This is the outer wall of a benchtop microcentrifuge, between base tray and deck. Origin: middle of its lower edge; x right, y rearward, z up.

- Tray: 168 mm square, standing inside the lower end.
- Deck: rests on the upper edge, z = 191. Its skirt is 173.2 mm inside, but 172.6 mm between the 12 mm wide pads at the screws. M3 screws enter both sides at y = ±43, z = 184 and need threads here.
- A separate piece forms the right rear corner, from x = 0 to y = 62. Backing strips reach 12 mm past both seams.
- Timer, front, z = 69: a 10 mm bush reaches 6.5 mm from the inner face, through a 2.5 mm dial and 2 mm nut. A 3 mm peg, 1 mm long, sits 16 mm lower.
- Cord bush, rear, x = 0, z = 7: 17.1 mm across; the wall is lowered over it.
- Air: 650 mm² in the rear at x < 0, between z = 118 and 179.
- 60 N lifts the deck at y = -104.
- Wiped with ethanol; 1,500 yearly.

A 191 mm deep mould is hard to repay at 1,500 a year, so the wall is laser-cut DC01 steel, bent and powder-coated. It has three bends. The open fourth corner lets the brake's punch come out, and the separate piece closes it.

Outside it measures 172 mm, 0.6 mm a side inside the deck's skirt and 0.3 mm a side between its pads. At 1.2 mm thick it clears the tray by 0.8 mm a side. Wall, dial and nut add up to 5.7 mm of the timer's 6.5 mm bush, and the 1 mm peg ends within the wall.

The deck's screws meet clinch nuts in 4.2 mm holes. Lifting puts 60 × 147 / 86 = 103 N on the front pair. Each hole's edge then sees 51 N over 4.2 × 1.2 mm, about 10 MPa.

Eight slots of 28 × 3 mm give 657 mm² of inlet. They start 14.5 mm from the centreline, clear of the backing strip. A notch 19 mm high, reaching 9 mm from the centreline, passes the cord bush.

The part in build123d (millimetres):

```python
"""Case."""

from build123d import *

UP = (Align.CENTER, Align.CENTER, Align.MIN)
M3_CLINCH = 4.2
CASE_W, CASE_T, CASE_Z, CASE_H, SEAM_GAP = 172, 1.2, 20, 191, 0.3
CASE_IN = CASE_W / 2 - CASE_T
JOINT_Y = 62  # a closed sleeve traps the punch, so the right side has a second seam like the rear one
INLET_L, INLET_W, INLET_PITCH, INLET_COUNT, INLET_X, INLET_Z = 28, 3, 8, 8, 44, 175  # air slots high in the rear, behind the bowl
CORD_NOTCH_W, CORD_NOTCH_H = 18, 19
SIDE_SCREW_Z, SIDE_SCREW_PITCH = 204, 86
TIMER_Z = 89
TIMER_HOLE = 10.2
PEG_D = 3
PEG_DROP = 16
SIDE_SCREWS = [Location((side * CASE_IN, y * SIDE_SCREW_PITCH / 2, SIDE_SCREW_Z), (0, -90 * side, 0)) for side in (1, -1) for y in (1, -1)]


def inlet_slots():
    with BuildSketch() as slots, Locations((0, INLET_Z - CASE_Z)), GridLocations(INLET_PITCH, 0, INLET_COUNT, 1):
        SlotOverall(INLET_L, INLET_W, rotation=90)
    return slots.sketch


def case_walls():
    with BuildPart() as case:
        with BuildSketch():
            RectangleRounded(CASE_W, CASE_W, 2 * CASE_T)
            RectangleRounded(2 * CASE_IN, 2 * CASE_IN, CASE_T, mode=Mode.SUBTRACT)
            with Locations((0, CASE_IN)):
                Rectangle(SEAM_GAP, 4 * CASE_T, mode=Mode.SUBTRACT)
            with Locations((CASE_IN, JOINT_Y)):
                Rectangle(4 * CASE_T, SEAM_GAP, mode=Mode.SUBTRACT)
        extrude(amount=CASE_H)
        with Locations((0, CASE_IN)):
            Box(CORD_NOTCH_W, 4 * CASE_T, CORD_NOTCH_H, align=UP, mode=Mode.SUBTRACT)
        with BuildSketch(Plane.XZ.offset(CASE_IN)):
            with Locations((0, TIMER_Z - CASE_Z)):
                Circle(TIMER_HOLE / 2)
            with Locations((0, TIMER_Z - PEG_DROP - CASE_Z)):
                Circle(PEG_D / 2 + 0.1)
        extrude(amount=CASE_T, mode=Mode.SUBTRACT)
        with BuildSketch(Plane.XZ.offset(-CASE_W / 2)), GridLocations(2 * INLET_X, 0, 2, 1):
            add(inlet_slots())
        extrude(amount=CASE_T, mode=Mode.SUBTRACT)
        with Locations((0, 0, -CASE_Z)), Locations(*SIDE_SCREWS):
            Cylinder(M3_CLINCH / 2, 4 * CASE_T, mode=Mode.SUBTRACT)
    return case.solids().sort_by(SortBy.VOLUME)


result = case_walls()[-1]
```
